Wires run through the hollow input shaft of a robot's forearm drive. The shaft spins at up to 4,600 rpm and must never touch them. The part that shields them turns slowly with the forearm, ±190°.

Zero is the face in the forearm's bulkhead where the shield seats. The bulkhead has a Ø17 bore through 4.3 mm of aluminium. On the other side the reducer's end cover stands 1.7 mm from zero. Reducer cover, shaft and pulley all have Ø19 bores and end 63.7 mm from zero. The heads of the pulley's screws come as near to the axis as its bore, and end at 66.2 mm. A fixed plate stands at 74.7 mm, cut away to a radius of 13 mm round the axis to let the wires through.

The bundle is 6 mm thick, but a plug of 9.9 x 6.9 mm has to be threaded through. The wires are greased and twist as the joint turns. There is no other load. We make 400 arms a year, with one in each.

The shield has to fit between a Ø19 bore that spins and a plug whose diagonal is 12.1 mm. A tube of Ø18 with a Ø14 bore does both: 0.5 mm of air outside, a 2 mm wall, and nearly 1 mm to spare all round the plug.

Acetal is slippery and soft on insulation, and it does little harm if the shaft should brush it. Turning and drilling from rod suits a long round piece.

It reaches 73 mm from the seat, so it stands 9.3 mm past the pulley, 6.8 mm past the pulley's screw heads, and stops 1.7 mm short of the fixed plate. The wires leave it clear of everything that spins.

The other end is a Ø17.08 spigot, pressed into the Ø17 bore so that the sleeve turns with the forearm. It is 5 mm long and passes right through the bulkhead, so no metal edge meets the wires. A Ø22 collar, 1.4 mm thick, lies in the 1.7 mm gap under the reducer's cover, and cannot come out even if the press fit relaxes.

CAD program (CadQuery, mm):

```python
"""Forearm sleeve."""

import cadquery as cq

SLEEVE_4_D = 17
SLEEVE_4_PROFILE = [
    (14 / 2, -73),
    ((SLEEVE_4_D + 1) / 2, -73),
    ((SLEEVE_4_D + 1) / 2, -1.4),
    ((SLEEVE_4_D + 5) / 2, -1.4),
    ((SLEEVE_4_D + 5) / 2, 0),
    ((SLEEVE_4_D + 0.08) / 2, 0),
    ((SLEEVE_4_D + 0.08) / 2, 5),
    (14 / 2, 5),
]
CHAMFER = 0.4

piece = cq.Workplane("XZ").polyline(SLEEVE_4_PROFILE).close().revolve(360, (0, 0), (0, 1))

# both ends, inside and out, then the rims of the collar
piece = piece.faces("<Z or >Z").edges().chamfer(CHAMFER)
piece = piece.edges("%CIRCLE").edges(cq.selectors.RadiusNthSelector(-1)).chamfer(CHAMFER)

result = piece
```
